Behind the flared collar of a stabilised fork, something has to close the collar's open rear and clamp a soft seal on the arm that carries it; 20,000 are needed a year, in a place that sees food splashes. Measured from the arm's shoulder face, on the arm's centre line, the arm is 9.4 x 7.2 mm with R1.5 corners, and the silicone bead round it is 1.8 thick, stands 1 mm high and wants squeezing by a fifth to a quarter. The seal folds forward to a crest at 4.7, its inner leg widening from 13.2 x 10.2 to 19.4 x 12.6, and must move freely; the collar offers an oval recess, its middle 0.8 above the arm's centre line, 28.9 x 17.3 at 6.1 and a little narrower at the ledge at 7.3.

The clamp has to reach through the seal's fold without touching it, so the part is a plate with a tube on it. The plate is 1.2 mm thick, fills the recess from 6.1 to 7.3 with 0.1 of play, and is bonded there. That leaves 1.4 mm to the fold's crest.

The tube runs back along the arm and ends 1.4 mm from the shoulder, which squeezes the 1.8 mm bead by 22%. Its wall is 1.1 mm, about as wide as the bead is high, so most of the bead is pressed. Outside it measures about 11.8 x 9.6 at its tip and stays inside the fold's inner leg. The bore clears the arm by 0.1 and has a small lead-in.

It is moulded in PC-ABS, which keeps its shape and bonds well, in a plain two-plate mould along the arm. Tube and bore have 0.7° of draft.

The part in build123d (millimetres):

```python
"""Collar cover. y runs forward along the arm and z up; the arm's shoulder face lies at y = 66.5, its centre line at x = 0, z = 0.3."""

import functools
import math
from bisect import bisect
from itertools import accumulate
from build123d import *

FRONT_R = 80  # radius for bowed sections; without effect here, where bow is 0
SKIN_DRAFT = 1.5
BORE_DRAFT = 0.7
PLAY = 0.1  # a side, where mouldings locate each other
HUB_Y = 66.5
SPINE_ROOT = (HUB_Y, 9.4, -3.3, 3.9, 1.5)
JOINT_Y = 88.5
JOINT_SECTION = (JOINT_Y, 8.1, -6.3, 10.4, 2, 2.5, 2.2)
COLLAR = [(70.2, 17.3, -9.2, 11.1, 1, 2.4, 2.4), (76, 13.8, -8.2, 10.8, 1.3, 2.4, 2.3), (81, 10.8, -7.4, 10.6, 1.6, 2.4, 2.2), (85, 8.9, -6.8, 10.5, 1.8, 2.5, 2.2), JOINT_SECTION]
COLLAR_RIM = 1.2
COVER_Y, COVER_T = 72.6, 1.2
HUB_L = 1.8
HUB_SQUEEZE = 0.4
SPIGOT_Y, SPIGOT_WALL, SPIGOT_LEAD = HUB_Y + HUB_L - HUB_SQUEEZE, 1.1, 0.2


def tan(degrees):
    return math.tan(math.radians(degrees))


def between(points, at):
    """The value at a place, on straight lines through (place, value) points."""
    k = min(max(bisect([p[0] for p in points], at), 1), len(points) - 1)
    (a, u), (b, v) = points[k - 1:k + 1]
    return u + (v - u) * (at - a) / (b - a)


def arch(y, half, rise, mid, n, bow=0, tilt=0):
    """Half a section across y: from the widest line on the right, over the crown, to the left. Its crown leans forward by tilt."""
    lean, fine = min(tan(SKIN_DRAFT) * abs(rise), 0.6 * half), []
    for k in range(401):
        c, r = math.cos(k * math.pi / 400), math.sin(k * math.pi / 400) ** (2 / n) if 0 < k < 400 else 0
        x = (half - lean * r) * math.copysign(abs(c) ** (2 / n), c)
        fine.append(Vector(x, y - bow * x * x / (2 * FRONT_R) + tilt * abs(rise) * r, mid + rise * r))
    run = [0, *accumulate((b - a).length for a, b in zip(fine, fine[1:]))]
    spots = [(bisect(run, s := run[-1] * k / 12) - 1, s) for k in range(1, 12)]
    points = [fine[0], *(fine[i] + (fine[i + 1] - fine[i]) * ((s - run[i]) / (run[i + 1] - run[i])) for i, s in spots), fine[-1]]
    ways = [Vector(-lean, way * tilt * abs(rise), way * rise).normalized() * (run[-1] / 12) for way in (1, -1)]
    return Edge.make_spline(points, ways, parameters=list(range(13)), scale=False)


def even(rows, count):
    """Rows at even steps, on curves that pass through the given ones and never overshoot them."""
    steps = [math.hypot(b[0] - a[0], max(abs(v - u) for u, v in zip(a[1:4], b[1:4]))) for a, b in zip(rows, rows[1:])]
    rates = [[(v - u) / h for u, v in zip(a, b)] for a, b, h in zip(rows, rows[1:], steps)]
    slopes = [rates[0], *([2 * p * q / (p + q) if p * q > 0 else 0 for p, q in zip(a, b)] for a, b in zip(rates, rates[1:])), rates[-1]]
    out = []
    for i in range(count):
        s, k = i * sum(steps) / (count - 1), 0
        while k < len(steps) - 1 and s > steps[k]:
            s, k = s - steps[k], k + 1
        t, h = s / steps[k], steps[k]
        out.append([round((1 + 2 * t) * (1 - t) ** 2 * a + t * (1 - t) ** 2 * h * p + t * t * (3 - 2 * t) * b + t * t * (t - 1) * h * q, 6)
                    for a, b, p, q in zip(rows[k], rows[k + 1], slopes[k], slopes[k + 1])])
    return out


def body(rows, ruled=False):
    """A smooth solid along y through rows such as the collar's."""
    return Solid.make_loft([Wire([arch(y, half, high - mid, mid, n_high), arch(y, half, low - mid, mid, n_low)])
                            for y, half, low, high, mid, n_low, n_high in rows], ruled)


def section_at(rows, y, grow=0):
    """The row of such a body at y, grown square to its surface."""
    fine = even(rows, 60)
    value = lambda i, at: between([(r[0], r[i]) for r in fine], at)
    out = lambda i: grow * math.hypot(1, value(i, y + 0.5) - value(i, y - 0.5))
    return (y, value(1, y) + out(1), value(2, y) - out(2), value(3, y) + out(3), *(value(i, y) for i in (4, 5, 6)))


def bar(rows, grow=0):
    """A solid along y through rounded rectangles, from rows such as the arm's."""
    with BuildPart() as solid:
        for y, width, low, high, corner in rows:
            with BuildSketch(Plane.XZ.offset(-y)), Locations((0, (low + high) / 2)):
                RectangleRounded(width + 2 * grow, high - low + 2 * grow, corner + grow)
        loft(ruled=True)
    return solid.part


def grown(row, y, by):
    """The rounded rectangle of a row, at another y and larger all round."""
    _, width, low, high, corner = row
    return (y, width + 2 * by, low - by, high + by, corner + by)


@functools.cache
def make_collar_cover():
    front, lean = COVER_Y + COVER_T, lambda y: (y - SPIGOT_Y) * tan(BORE_DRAFT)
    with BuildPart() as cover:
        add(body([section_at(COLLAR, y, -COLLAR_RIM - PLAY) for y in (COVER_Y, front)], ruled=True))
        add(bar([grown(SPINE_ROOT, y, PLAY + SPIGOT_WALL + lean(y)) for y in (SPIGOT_Y, COVER_Y)]))  # spigot
        add(bar([grown(SPINE_ROOT, SPIGOT_Y, PLAY + SPIGOT_LEAD), grown(SPINE_ROOT, SPIGOT_Y + SPIGOT_LEAD, PLAY),
                 grown(SPINE_ROOT, front + 1, PLAY + lean(front + 1))]), mode=Mode.SUBTRACT)
    return cover.part


result = make_collar_cover()
```
